Six motor leads, each 3 mm thick and in two bundles of three, enter an aluminium tube through a slot in its top, and vibration in flight would chafe them on the cut edge. The tube belongs to a survey drone's rotor boom; it measures 19.05 mm outside with a 1.4 mm wall, and the slot, with round ends, is 44 mm long along the tube and 10 mm wide. What is wanted is a lining for that slot which stays in place and lets a bundle 6.6 mm across through, 60 a year.

The lining has to sit on a round tube and pass a straight-sided slot, a shape that is simple to print and awkward to cut. Nylon is also kind to cable insulation.

It has two steps. A neck of 43.85 x 9.85 mm drops into the slot with 0.15 mm left for glue, and ends flush with the tube's inner wall. Above it a lip stands 1.2 mm out all round. Its underside is hollowed to the tube's radius, so it beds on the outside and the liner can't fall through.

The neck's wall is only 1 mm thick, because width is scarce: it leaves 7.85 mm for a 6.6 mm bundle. The upper inner edge, where the leads bend over, is rounded to 0.8 mm.

The part in build123d (millimetres):

```python
"""Sleeve liner. Keeps the phase leads off the edge of the sleeve's slot"""

from build123d import *

SLEEVE_D = 19.05
SLEEVE_WALL = 1.4
SLEEVE_SLOT = (10, 44)  # for the phase leads
GUARD_WALL = 1
GUARD_LIP = 1.2
GLUE = 0.15  # play of the liner in the slot and on the tube

width, length = (size - GLUE for size in SLEEVE_SLOT)
with BuildPart() as liner:
    for grown, inside in ((2 * GUARD_LIP, SLEEVE_D + GLUE), (0, SLEEVE_D - 2 * SLEEVE_WALL)):  # the lip lies on the tube, the neck passes its wall
        with BuildPart():
            with BuildSketch():
                SlotOverall(length + grown, width + grown)
                SlotOverall(length - 2 * GUARD_WALL, width - 2 * GUARD_WALL, mode=Mode.SUBTRACT)
            extrude(amount=SLEEVE_D / 2 + GUARD_LIP)
            Cylinder(inside / 2, 2 * length, rotation=(0, 90, 0), mode=Mode.SUBTRACT)
    fillet(liner.faces().sort_by(Axis.Z)[-1].inner_wires()[0].edges(), 0.8)

result = liner.part
```
